A robot's turret turns half a turn each way from its middle. A pin under it then has to be stopped, whichever way it comes, by a lever that the pin swings over against a buffer.

Measured from the lever's pivot axis and the seat under it:
- Pivot: 25 mm shoulder, 20 mm high, then a head of 36 mm diameter and 16 mm height.
- Pin: 30 mm diameter, on a 199 mm radius about the turret's axis, which lies 325 mm ahead. It hangs from the turret's underside, 41 mm above the seat, down to 13 mm.
- Buffers: flat faces 37 mm to each side, covering 57 to 83 mm ahead and 1 to 37 mm up. They must be met flat and over their whole face, at 14° of swing.
- A fixed neck of 180 mm radius stands round the turret's axis.
- The pin pushes with up to 24.6 kN.
- Dusty booth; 600 a year.

The pin acts 126 mm from the pivot and the buffer 70 mm, so the buffer takes 24.6 × 126 / 70 = 44 kN. That asks for a solid plate. I take 38.1 mm S355: it covers the buffer's full height and still passes 2.9 mm under the turret.

The outline is plasma-cut. Its flanks taper by 14° a side, from 56 mm wide to 20 mm, so the swung lever lies flat on the buffer. The tip reaches 136 mm, which is 10 mm past the pin's centre and 9 mm short of the neck. Just beyond the buffer the lever is about 31 mm wide and bends at 24.6 kN × 43 mm, which gives about 170 MPa, half of the steel's yield.

The pivot bore is milled to 25.2 mm. A 38 mm counterbore sinks the screw's head below the top face, and leaves 19.5 mm of plate under it, so the lever swings freely on the 20 mm shoulder.

CAD program (build123d, mm):

```python
"""Stop lever. Swung over, its slanted flank lies flat on the buffer."""

import math
from collections import namedtuple
from build123d import *

LEAD = 0.5
BUFFERS = {"Buffer": (26, 36, 28), "Elbow buffer": (24, 26, 13)}  # width, height, thickness with the steel back
LEVER_T = 38.1
LEVER_L = 136
LEVER_SWING = 14
LEVER_PIVOT = (25, 20, 20)
LEVER_HALF = 28
LEVER_NOSE = 10
LUG_Y = 65
AXES = {"X": (Vector(1, 0, 0), Plane.YZ), "Y": (Vector(0, 1, 0), Plane.XZ), "Z": (Vector(0, 0, 1), Plane.XY)}
CUT = Mode.SUBTRACT
Feature = namedtuple("Feature", "kind way at depth size points more")
FEATURES = []  # the machined features of the pieces built so far, in their order


def sense(way):
    return -1 if way[0] == "-" else 1


def point(way, at, u=0, v=0):
    """The point at a height along an axis; u and v lie on the two other axes, in the order x, y, z."""
    along, plane = AXES[way[-1]]
    return along * at + plane.x_dir * u + plane.y_dir * v


def spot(way, at, u=0, v=0):
    """The place there whose z looks that way."""
    along, plane = AXES[way[-1]]
    return Plane(point(way, at, u, v), plane.x_dir, along * sense(way)).location


def outline(corners, r=0):
    """A polygon with rounded corners; a third number is that corner's own radius."""
    if sum(a[0] * b[1] - a[1] * b[0] for a, b in zip(corners, [*corners[1:], corners[0]])) < 0:
        corners = corners[::-1]
    with BuildSketch() as sketch:
        Polygon(*[c[:2] for c in corners], align=None)
        for c in corners:
            if radius := c[2] if len(c) > 2 else r:
                fillet(sketch.vertices().sort_by_distance((*c[:2], 0))[0], radius)
    return sketch.sketch


def both_sides(half):
    """Corners, and their mirror images across the first axis."""
    return [*half, *[(c[0], -c[1], *c[2:]) for c in half[::-1]]]


def prism(axis, sketch, start, end, mode=Mode.ADD, draft=0, edge=0):
    """Extrudes a sketch along an axis; edge rounds the far end."""
    along, plane = AXES[axis[-1]]
    way = along * math.copysign(1, end - start)
    with BuildPart() as block:
        extrude(Pos(along * start) * (plane * sketch), abs(end - start), dir=way, taper=draft)
        if edge:
            fillet(block.faces().sort_by(Axis((0, 0, 0), way))[-1].edges(), edge)
    add(block.part, mode=mode)


def spun(axis, profile, centre=(0, 0), mode=Mode.ADD, lead=0):
    """Revolves a profile of (diameter, height) or (diameter, height, radius); lead chamfers its square outer corners."""
    corners = [(c[0] / 2, *c[1:]) for c in profile]
    flat = [Vector(*c[:2]) for c in corners]
    winding = sum(a.cross(b).Z for a, b in zip(flat, flat[1:] + flat[:1]))
    broken = []
    for k, c in enumerate(corners):
        back, on = flat[k - 1] - flat[k], flat[(k + 1) % len(flat)] - flat[k]
        if lead and len(c) == 2 and c[0] and abs(back.dot(on)) < 1e-6 and on.cross(back).Z * winding > 0 and min(back.length, on.length) > 2.5 * lead:
            broken += [tuple(flat[k] + way.normalized() * lead)[:2] for way in (back, on)]
        else:
            broken.append(c)
    place = spot(axis, 0, *centre)
    revolve(place * (Plane.XZ * outline(broken)), Axis(place.position, AXES[axis][0]), mode=mode)


def bored(way, d, mouth, floor, centre=(0, 0), cored=0, fit=False):
    """A bore or a round face, from the hole that is there already. A fit is finished to size and has a lead-in."""
    FEATURES.append(Feature("bore", way, mouth, abs(mouth - floor), d, [centre], {"cored": cored, "fit": fit}))
    lead = LEAD * fit
    spun(way[-1], [(0, floor), (d, floor), *([(d, mouth - sense(way) * lead)] if fit else []), (d + 2 * lead, mouth), (0, mouth)], centre, CUT)


flank = lambda y: ((LUG_Y - BUFFERS["Buffer"][2] - y * math.cos(math.radians(LEVER_SWING))) / math.sin(math.radians(LEVER_SWING)), y, 30)
shape = outline(both_sides([(-LEVER_HALF - 2, LEVER_HALF, 20), flank(LEVER_HALF), flank(LEVER_NOSE), (LEVER_L, LEVER_NOSE, 4)]))
with BuildPart() as lever:
    prism("Z", shape, 0, LEVER_T)
    bored("+Z", 38, LEVER_T, LEVER_PIVOT[1] - 0.5)  # the pivot's head lies in it, under the turret's sweep
    bored("+Z", LEVER_PIVOT[0] + 0.2, LEVER_PIVOT[1] - 0.5, -0.5, fit=True)

result = lever.part
```
